A slider turns a piston's push along x into equal, opposite motion of two jaws along y. Datum: centre of its way's floor, slider at mid-travel, z up; sizes in mm.

- Travel ±3.5 along x; each jaw moves 7, outward as the slider goes +x.
- Way: 33.3 × 14 with corners of radius 2.2, floor at z 0. From z 2.0 up it widens to 34.8 × 28 with corners of radius 7.
- Rails above, beyond x ±7.5, undersides at z 4.4.
- Jaws: undersides at z 4.5, inner ends at y ±3.8. Grooves 3.2 wide at 45°, roof at z 6.1, crossing x 0 at y ±9.5.
- Piston below: axis at z −8.6, slot 3.55 × 13 (long in y), centred at x −1.35. The cylinder's floor is at z −15.6.
- The opening between way and cylinder spans x −7.0 to 4.3 and y ±5.4, with corners of radius 1.7.
- Thrust 257 N either way, greased.
- 1,000 a year.

The push arrives 8.6 mm below the way's floor and leaves above it, so the plate wants to tip. A keel 25.5 mm long and a deck 27 mm square give it ground pads at both ends, on the way's floor and under the rails. The bands between the pads are relieved, so only the ends bear.

The tongue is 10 × 3.5 mm and reaches z −13.6. That is 5 mm past the piston's axis, so the push can centre on it. Bending at the keel is 257 × 8.6 / 19.3 = 115 MPa, with a 0.5 mm root fillet.

The two ribs, 8.7 × 3.17 mm, form a V that closes toward +x. Each carries 182 N on a flank about 5.5 × 1.0 mm, or 33 MPa while sliding. This rises to 42 MPa with the jaws fully open, where part of a flank runs out of the jaw. That calls for 16MnCr5, case-hardened and ground.

Tongue, keel and deck are milled in one set-up and the ribs in a second. Grinding from the keel then ties both sides together.

CAD program (CadQuery, mm):

```python
"""Cam plate. Origin on the keel's underside, midway between the ribs."""

import math
import cadquery as cq

STROKE = 7  # of each jaw
RAMP = 45  # angle of the ribs to the piston's travel
RAMP_RATIO = math.tan(math.radians(RAMP))
TRAVEL = round(STROKE / RAMP_RATIO, 2)  # of the piston
LEAD_IN = 0.3
CHAMBER_END, CAP_X = -19, 16.3  # x of the cylinder's two end faces, on which the piston stops
JAW_PLAY = 0.03  # of a rib in its groove, both sides together
GROOVE_W = 3.2
GROOVE_DEPTH = 1.7
WAY_W = 14
WAY_DEPTH = 4.4
KEEL_PLAY, PLATE_LIFT = 0.05, 0.05  # between the way's walls, where their anodised coat takes half of it, and under the rails
PLATE_W, PLATE_L, PLATE_T, PLATE_R = 27, 27, WAY_DEPTH - PLATE_LIFT, 6.5
KEEL_L, KEEL_W, KEEL_H, KEEL_R = 25.5, WAY_W - KEEL_PLAY, 2.5, 2.5
ROOT_R = 0.5  # of keel and tongue
RELIEF_W, RELIEF_DEPTH = 16, 0.2  # the bands round ribs and tongue lie lower than the ground pads, which take the tongue's moment
RIB_Y, RIB_L, RIB_W, RIB_EDGE = 9.5, 8.7, GROOVE_W - JAW_PLAY, 0.4
RIB_ROOM = 0.2
RIB_TOP = WAY_DEPTH + GROOVE_DEPTH - RIB_ROOM
DRIVER_T, DRIVER_W, DRIVER_L, DRIVER_R = 3.5, 10, 13.6, 1  # the driving tongue reaches past the piston's axis, so that the piston is not cocked
DRIVER_EDGE = 0.5
PISTON_L = CAP_X - CHAMBER_END - TRAVEL
PISTON_X = CHAMBER_END + PISTON_L / 2
PLATE_X = -TRAVEL / 2
DRIVER_X = PISTON_X - PLATE_X
SIDES = (-1, 1)

# keel and deck
keel = (
    cq.Workplane("XY")
    .rect(KEEL_L, KEEL_W)
    .extrude(KEEL_H)
    .edges("|Z")
    .fillet(KEEL_R)
    .faces("<Z")
    .edges()
    .chamfer(LEAD_IN)
)
deck = (
    cq.Workplane("XY")
    .workplane(offset=KEEL_H)
    .rect(PLATE_W, PLATE_L)
    .extrude(PLATE_T - KEEL_H)
    .edges("|Z")
    .fillet(PLATE_R)
)
relief = (
    cq.Workplane("XY")
    .workplane(offset=PLATE_T)
    .rect(RELIEF_W, PLATE_L)
    .extrude(-RELIEF_DEPTH)
)
plate = (
    keel.union(deck)
    .edges(
        cq.selectors.BoxSelector(
            (-KEEL_L / 2 - 0.1, -KEEL_W / 2 - 0.1, KEEL_H - 0.1),
            (KEEL_L / 2 + 0.1, KEEL_W / 2 + 0.1, KEEL_H + 0.1),
        )
    )
    .fillet(ROOT_R)
    .cut(relief)
)

# two ribs in a V
for side in SIDES:
    rib = (
        cq.Workplane("XY")
        .workplane(offset=PLATE_T - RELIEF_DEPTH)
        .center(0, side * RIB_Y)
        .slot2D(RIB_L, RIB_W, -side * RAMP)
        .extrude(RIB_TOP - PLATE_T + RELIEF_DEPTH)
        .faces(">Z")
        .edges()
        .chamfer(RIB_EDGE)
    )
    plate = plate.union(rib)

# tongue, with its root sunk in a band
band = (
    cq.Workplane("XZ")
    .center(DRIVER_X, 0)
    .slot2D(RELIEF_W, 2 * ROOT_R)
    .extrude(KEEL_W, both=True)
)
tongue = (
    cq.Workplane("XY", origin=(DRIVER_X, 0, ROOT_R))
    .rect(DRIVER_T, DRIVER_W)
    .extrude(-ROOT_R - DRIVER_L)
    .edges("|Z")
    .fillet(DRIVER_R)
    .faces("<Z")
    .edges()
    .chamfer(DRIVER_EDGE)
)
plate = (
    plate.cut(band)
    .union(tongue)
    .edges(
        cq.selectors.BoxSelector(
            (DRIVER_X - DRIVER_T / 2 - 0.1, -DRIVER_W / 2 - 0.1, ROOT_R - 0.1),
            (DRIVER_X + DRIVER_T / 2 + 0.1, DRIVER_W / 2 + 0.1, ROOT_R + 0.1),
        )
    )
    .fillet(ROOT_R)
)

result = plate
```
